- A shelf that carries cables across the top of a vehicle's drive wheel and keeps them off the tyre.
- Datum: wheel axis at rest for height, and the outer face of the chassis rib for distance outwards.
- Tyre: radius 85 mm, from 37 to 87 mm out. It rises 14.4 mm over bumps.
- Rib: flat up to 135 mm, with M4 threads 35 mm before and behind the axis at 118 mm.
- Shell: its side is 90 mm out, its rim 158 mm up.
- Up to twelve cables of 4 to 8 mm run fore and aft, between 7 and 67 mm out. Up to five of them lie in stick-on clips, from 17 mm out; the others are tied to these.
- Load: the cables only. Floor dust and some damp from the tyre.
- 400 a year.

The tyre's highest point is 85 + 14.4 = 99.4 mm above the resting axis. The shelf's underside lies at 103 mm, which leaves just under 4 mm and keeps the height above it for cables.

One bend in 2 mm DC01 sheet makes the whole part. A 24 mm upright flange is screwed to the rib with two M4 screws, and the shelf reaches 84 mm outwards, 6 mm short of the shell. It is 200 mm long, so the cables stay supported past the top of the wheel at both ends.

Cables weigh little, so the cantilever needs no ribs or side flanges, and a plain flat top lets clips be stuck wherever a cable runs. Zinc plating suits the damp and gives the clips a clean face.

The model, in CadQuery:

```python
"""Wheel guard. Screwed to the outer face of a chassis rib, it carries the cables over the tyre.

It is drawn where it stands in the vehicle: x runs fore and aft from the wheel axis, y outwards from the vehicle's middle, z up from the ground.
The wheel axis at rest lies at z = 85, the rib's outer face at y = 303.
"""

import cadquery as cq

SKIN_T = 2
RIB_T = 15
RIB_HUMP = 220
ROCKER_T = 30
ROCKER_Y = 320
BUSH_FLANGE = 1.5
FORK = ROCKER_T + 2 * BUSH_FLANGE + 1  # the gap beside the rib, in which the wheel's arm swings
RIB_Y = ROCKER_Y - (FORK + RIB_T) / 2
FENDER_L, FENDER_W, FENDER_Z, FENDER_SCREWS = 200, 84, 190, [(s * 35, 203) for s in (-1, 1)]  # it clears the tyre by 3.6 when a bump has raised it fully
CLEAR = {3: 3.4, 4: 4.5, 5: 5.5, 6: 6.6, 8: 9, 10: 11, 12: 13.5}

face, t = RIB_Y + RIB_T / 2, SKIN_T

guard = (
    cq.Workplane("YZ", origin=(-FENDER_L / 2, 0, 0))
    .polyline([
        (face, RIB_HUMP - 8),
        (face, FENDER_Z - t),
        (face + FENDER_W, FENDER_Z - t),
        (face + FENDER_W, FENDER_Z),
        (face + t, FENDER_Z),
        (face + t, RIB_HUMP - 8),
    ])
    .close()
    .extrude(FENDER_L)
)

# the inner bend radius is one thickness
guard = guard.edges(cq.selectors.NearestToPointSelector((0, face + t, FENDER_Z))).fillet(t)
guard = guard.edges(cq.selectors.NearestToPointSelector((0, face, FENDER_Z - t))).fillet(2 * t)

screw_holes = (
    cq.Workplane("XZ", origin=(0, face + t, 0))
    .pushPoints(FENDER_SCREWS)
    .circle(CLEAR[4] / 2)
    .extrude(t)
)

result = guard.cut(screw_holes)
```
